Roof, pillars and door mirrors of a toy coupe. It lifts off the car's body and folds onto a robot's back.

- Datum: x from the centre plane, y back from the nose, z up from the ground.
- Body below: belt line at z = 55. The cowl's edge runs from y = 68 at the centre to y = 76.6 at x = ±38.
- Link: two tongues 3.6 mm wide at x = ±17, on 2.5 mm pins along x at y = 201.9, z = 58.1.
- Glazing: one shell inside the roof, its face 1.95 mm under the roof's outer surface. It has 5 mm cups with 2.6 mm holes at (±39.5, 88, 56.5) and (±32, 178, 57.8). The front two are slots, 5 mm wide along y, that start at x = ±37 and run out through the shell's sides.
- Wing: two tenons, 3.2 × 7.8 mm and 5.5 long, pointing down from z = 63.6 at x = ±28, y = 190.6.
- Limits: 90 mm above the ground. Mirrors must stay inside the tyres, at x = ±51.5.
- Loads: 30 N from a hand on the roof; children also lift it by a mirror.
- 100,000 a year, indoors.

Large windows leave little roof to carry 30 N, so the cabin relies on the glazing as a second shell. Four 4.6 mm bosses enter the glazing's cups, one at each corner. The front pair sits just inboard of the mirrors and runs out into the windscreen pillars, so a pull on a mirror reaches the glazing too.

The skin is 1.8 mm ABS, injection moulded in turquoise, with roof, pillars and mirrors in one piece. Nothing has to be glued on at the sides. The mirrors are 3.8 mm thick, and their tips are at x = ±50.9, so in a carton the tyres touch first.

At the tail, two forks take the link's tongues with 0.2 mm a side. Their mouths flare to guide the tongues in, and their eyes are 0.03 mm under the pins so that these stay put.

The wing's sockets have 0.1 mm a side for adhesive, 0.5 mm of spare depth and a chamfered mouth.

CAD program (build123d, mm):

```python
"""Cabin."""

import functools
import math
from build123d import *

DRAFT, FIT_DRAFT = 1.0, 0.6
SKIN = 1.8
SEAM = 0.3
GLUE_GAP = 0.2
LEAD_IN = 0.3
PIN_D = 2.5
TIGHT = 0.03
EYE_R = 3
FORK_GAP = 1.95
FORK = 5.2
PILOT = 1.7
BOSS = 4.6
SEAT = 1.5
PILOT_DEEP = 5.8
BELT = 55
DOOR_SEAM = 78
TAIL = 199
SPINE = 35  # height of the robot's middle plane
KNEE_Y = 60
THIGH_LONG = 45
HIP_TO_WAIST = 18
HIP_Y = KNEE_Y + THIGH_LONG
WAIST_Y = HIP_Y + HIP_TO_WAIST
LINK_X, LINK_UP, LINK_BACK, LINK_LONG, LINK_SLOPE = 17, 45, 14.5, 35, 14.2
LINK_PIN = (0, WAIST_Y + LINK_UP, SPINE + LINK_BACK)
CABIN_PIN = (0, LINK_PIN[1] + LINK_LONG * math.cos(math.radians(LINK_SLOPE)), LINK_PIN[2] + LINK_LONG * math.sin(math.radians(LINK_SLOPE)))
ROOF = [  # y, crown, drop from the crown to the roof's edge, half width at the belt line
    (60, 51.4, 10.6, 44.6), (72, 59.9, 10.0, 44.6), (84, 68.3, 8.0, 44.6), (96, 75.4, 4.9, 44.6), (108, 79.1, 2.7, 44.6), (120, 80.2, 2.3, 44.6), (132, 79.9, 2.3, 44.6),
    (144, 78.4, 2.6, 44.5), (156, 75.7, 3.0, 44.2), (168, 71.6, 3.4, 43.2), (180, 66.4, 3.0, 41.6), (192, 62.4, 1.9, 38.2), (204, 61.4, 1.5, 32.5),
]
TUMBLEHOME = 0.38
COWL = (68, 38, 76.6)  # y on the centre line; x and y of the windscreen's corner
WINDSCREEN = [(0, 62), (39.4, 62), (38, 77), (36.2, 89), (33.7, 99.6), (32.2, 100.6), (22, 98.6), (11, 97.5), (0, 97.2)]
REAR_WINDOW = [(0, 148), (25, 148.5), (28.5, 151), (28.5, 174), (25, 177), (0, 179)]
SIDE_WINDOW = [(91.5, 60), (101, 68), (112, 72.6), (124, 74), (139, 73), (154, 69), (166, 62.5), (171, 56)]  # (y, z) along its upper edge
MIRROR_X = (44.7, 50.9)
MIRROR_Y = 88
MIRROR_Z = (56.9, 63.8)
MIRROR_THICK = 3.8
MIRROR_HEEL = 1
PILLAR_SCREW, QUARTER_SCREW, PILLAR_BOSS_REACH = (39.5, MIRROR_Y, BELT + SEAT), (32, 178, 57.8), 4
GLAZING_SCREWS = [(side * x, y, z) for x, y, z in (PILLAR_SCREW, QUARTER_SCREW) for side in (-1, 1)]  # one at each corner, so that the glazing braces the pillars and the tail
WING_POST = (28, 190.6, 63.6)
WING_TENON_HALF = (1.6, 3.9)
WING_TENON_LONG = 5.5
PLANES = {"X": Plane.YZ, "Y": Plane.XZ, "Z": Plane.XY}
CUT, KEEP = Mode.SUBTRACT, Mode.INTERSECT


def polygon(points, r=0.0):
    """A closed outline, its corners rounded by r."""
    turning = sum(a[0] * b[1] - b[0] * a[1] for a, b in zip(points, [*points[1:], points[0]]))
    with BuildSketch() as sketch:
        Polygon(*(points if turning > 0 else points[::-1]), align=None)
        if r:
            fillet(sketch.vertices(), r)
    return sketch.sketch


def symmetric(half, r=0.0):
    """An outline from its half at x >= 0."""
    square = [p for p, beside in ((half[0], half[1]), (half[-1], half[-2])) if p[0] == 0 and p[1] == beside[1]]
    return polygon([p for p in half if p not in square] + [(-u, v) for u, v in half[::-1] if u], r)


def rectangle(u0, u1, v0, v1, r=0.0):
    return polygon([(u0, v0), (u1, v0), (u1, v1), (u0, v1)], r)


def circle(u, v, d):
    with BuildSketch() as sketch:
        with Locations((u, v)):
            Circle(d / 2)
    return sketch.sketch


def oval(u, v, wide, high):
    with BuildSketch() as sketch:
        with Locations((u, v)):
            SlotOverall(wide, high)
    return sketch.sketch


def grown(sketch, by):
    """The outline moved outward, or inward if negative."""
    if not by:
        return sketch
    face = Face(sketch.face().outer_wire().offset_2d(by, kind=Kind.INTERSECTION))
    return Sketch([face if face.normal_at().Z > 0 else -face])


def prism(sketch, axis, start, end, draft=DRAFT):
    """The sketch, which is (y, z), (x, z) or (x, y), extruded along that axis. It has its size at start and narrows toward end."""
    way = Vector(*(float(axis == name) for name in "XYZ"))
    plane = Plane(way * start, PLANES[axis].x_dir, PLANES[axis].z_dir)
    ahead, solids = way * math.copysign(1, end - start), []
    for face in (plane * sketch).faces():
        solid = extrude(face, abs(end - start), dir=ahead, mode=Mode.PRIVATE).solid()
        walls = [f for f in solid.faces() if abs(f.normal_at().dot(way)) < 0.5]
        solids.append(solid.draft(walls, Plane(way * start, z_dir=ahead), draft) if draft else solid)
    return Part(solids)


def parted(sketch, axis, low, high, parting=0.0, draft=DRAFT):
    """A prism that is widest at the parting and narrows both ways."""
    return prism(sketch, axis, parting, high, draft) + prism(sketch, axis, parting, low, draft)


def pocket(sketch, axis, start, end, draft=DRAFT):
    add(prism(sketch, axis, start, end, draft), mode=CUT)


def hole(u, v, d, axis, start, end, draft=0.0):
    pocket(circle(u, v, d), axis, start, end, draft)


def bore(u, v, d, axis, start, end, draft=0.0):
    """A hole that takes a screw, pin or peg, with its lead-in."""
    hole(u, v, d, axis, start, end, draft)
    hole(u, v, d + 2 * LEAD_IN, axis, start, start + math.copysign(LEAD_IN + 0.1, end - start), 45)


def eye(u, v, axis, start, end, d=PIN_D, tight=TIGHT):
    """The hole for a hinge's pin, which goes in at start."""
    bore(u, v, d - tight, axis, start, end)


def flare(middle, gap, mouth, way):
    """The lead-in of a fork that opens that way at mouth, as points (across, along)."""
    return [(middle + side * (gap + out), mouth + way * along) for side, out, along in ((-1, -0.1, -0.9), (1, -0.1, -0.9), (1, 0.6, 0.2), (-1, 0.6, 0.2))]


def spline(points):
    spans = len(points) - 3
    return Edge.make_bspline(points, [0] * 3 + list(range(spans + 1)) + [spans] * 3, 3)


def sculpted(rows, axis, inset, closing=()):
    """A solid lofted along Y or Z through spline sections, its skin moved in by inset. Straight lines through closing shut each section."""
    place = (lambda s, u, v: Vector(u, s, v)) if axis == "Y" else (lambda s, u, v: Vector(u, v, s))
    net = [[place(station, *pole) for pole in poles] for station, poles in rows]
    wires, way = [], place(1, 0, 0)
    for i, row in enumerate(net):
        middle, poles = sum(row, Vector()) / len(row), []
        for j, pole in enumerate(row):
            along = sum(((row[k + 1] - row[k]).normalized() for k in (j - 1, j) if 0 <= k < len(row) - 1), Vector())
            normal = along.cross(net[min(i + 1, len(net) - 1)][j] - net[max(i - 1, 0)][j]).normalized()
            flat = normal - way * normal.dot(way)
            poles.append(pole - flat * (inset / flat.dot(flat)) * math.copysign(1, flat.dot(pole - middle)))
        corners = [poles[-1], *(place(rows[i][0], *c) for c in closing), poles[0]]
        wires.append(Wire([spline(poles), *(Edge.make_line(a, b) for a, b in zip(corners, corners[1:]))]))
    return Part([Solid.make_loft(wires)])


def whole(half):
    return [(-u, v) for u, v in half[:0:-1]] + half


@functools.cache
def greenhouse(inset):
    rows = []
    for y, crown, drop, half in ROOF:
        side = lambda z: (half - (z - BELT) * TUMBLEHOME, z)
        edge = side(crown - drop)
        rows.append((y, whole([(0, crown), (0.35 * edge[0], crown), (0.7 * edge[0], crown - 0.4 * drop), (edge[0] - 3, crown - 0.8 * drop), edge, side(edge[1] - 4), side((edge[1] + 21) / 2), side(25)])))
    return sculpted(rows, "Y", inset)


def ahead_of_cowl(gap):
    """In plan, all that lies in front of the windscreen's foot and the door seams."""
    middle, x, y = COWL
    radius = (x * x + (y - middle) ** 2) / (2 * (y - middle))
    return rectangle(-60, 60, -10, DOOR_SEAM - gap) - circle(0, middle + radius, 2 * (radius + gap))


def windows(gap):
    """Windscreen, rear window and both side windows, less a gap all round."""
    tops = [prism(grown(symmetric(points), -gap), "Z", BELT - 1, 82, FIT_DRAFT if gap else -FIT_DRAFT) for points in (WINDSCREEN, REAR_WINDOW)]
    with BuildSketch() as side_window:
        with BuildLine():
            edge = Spline(*((y, z - gap) for y, z in SIDE_WINDOW))
            Polyline(edge @ 1, (SIDE_WINDOW[-1][0], 51), (SIDE_WINDOW[0][0], 51), edge @ 0)
        make_face()
        add(rectangle(SIDE_WINDOW[0][0] + gap + 0.2, SIDE_WINDOW[-1][0] - gap - 0.2, 52, 80), mode=KEEP)
    return tops + [prism(side_window.sketch, "X", side * 31, side * 50, 0) for side in (-1, 1)]


def mirror_housing():
    """The left door mirror. It grows out of the windscreen pillar, and is widest just above its underside."""
    (root, tip), (low, high) = MIRROR_X, MIRROR_Z
    with BuildSketch() as front_view:
        add(polygon([(38, BELT), (root, BELT), (root + 0.05, low), (tip, low), (tip - 0.1, high), (38, high)]))
        fillet(front_view.vertices().sort_by(Axis((0, 0, 0), (1, 1, 0)))[-1], 4)
        fillet(front_view.vertices().sort_by(Axis((0, 0, 0), (1, -1, 0)))[-1], MIRROR_HEEL)
    plan = rectangle(36, tip + 0.1, MIRROR_Y - MIRROR_THICK / 2, MIRROR_Y + MIRROR_THICK / 2, 1.2)
    return (prism(front_view.sketch, "Y", 80, 96, 0) & parted(plan, "Z", BELT, high + 1, low + MIRROR_HEEL)) - greenhouse(SKIN / 2)


@functools.cache
def cabin_bounds(end):
    return prism(rectangle(-55, 55, 60, end) - ahead_of_cowl(-SEAM / 2), "Z", BELT, 85)


def link_slots():
    return [prism(rectangle(side * LINK_X - FORK_GAP, side * LINK_X + FORK_GAP, TAIL - 3, TAIL + 1), "Z", BELT, CABIN_PIN[2] + 1.7, FIT_DRAFT) for side in (-1, 1)]


def wing_tenon(side, by=0.0):
    (x, y, _), (wide, long) = WING_POST, WING_TENON_HALF
    return rectangle(side * x - wide - by, side * x + wide + by, y - long - by, y + long + by, 1 + by)


def wing_sockets():
    z = WING_POST[2]
    return [prism(wing_tenon(side, GLUE_GAP / 2), "Z", z, z - WING_TENON_LONG - 0.5, FIT_DRAFT) + prism(wing_tenon(side, GLUE_GAP / 2 + LEAD_IN), "Z", z, z - LEAD_IN - 0.1, 45) for side in (-1, 1)]


def glazing_boss(x, y, d):
    """In plan. Those behind the mirrors run out into the windscreen's pillars."""
    return oval(x + math.copysign(PILLAR_BOSS_REACH / 2, x), y, d + PILLAR_BOSS_REACH, d) if y == MIRROR_Y else circle(x, y, d)


_, pin_y, pin_z = CABIN_PIN
with BuildPart() as cabin:
    add(greenhouse(0) & cabin_bounds(TAIL))
    add(greenhouse(SKIN) & prism(rectangle(-55, 55, 55, TAIL - SKIN), "Z", BELT - 1, 85), mode=CUT)
    add(windows(0) + link_slots(), mode=CUT)
    mirror_left = mirror_housing()
    add([mirror_left, mirror_left.mirror(Plane.YZ)])
    under = greenhouse(SKIN - 0.5)
    for x, y, z in GLAZING_SCREWS:
        add(prism(glazing_boss(x, y, BOSS), "Z", z, 82, -DRAFT) & under)
        bore(x, y, PILOT, "Z", z, z + PILOT_DEEP)
    for side in (-1, 1):  # wing sockets and the forks for the link
        z = WING_POST[2]
        add(parted(wing_tenon(side, 1.7), "Z", z - WING_TENON_LONG - 0.5, z, z - 2.4))
        for hand in (-1, 1):
            x0, x1 = sorted((side * LINK_X + hand * (FORK_GAP + 0.05), side * LINK_X + hand * FORK))
            cheek = prism(circle(pin_y, pin_z, 2 * EYE_R) + rectangle(TAIL - 1, pin_y, BELT, pin_z + EYE_R), "X", x0 - 1, x1 + 1, 0)
            add(cheek & parted(rectangle(x0, x1, TAIL - 1, 210), "Z", BELT, 62, pin_z))
        pocket(polygon(flare(side * LINK_X, FORK_GAP + 0.05, BELT, -1)), "Y", TAIL - 3, 210, 0)
        eye(pin_y, pin_z, "X", side * (LINK_X + FORK), side * (LINK_X - FORK - 0.3))
    add(wing_sockets(), mode=CUT)

result = cabin.part
```
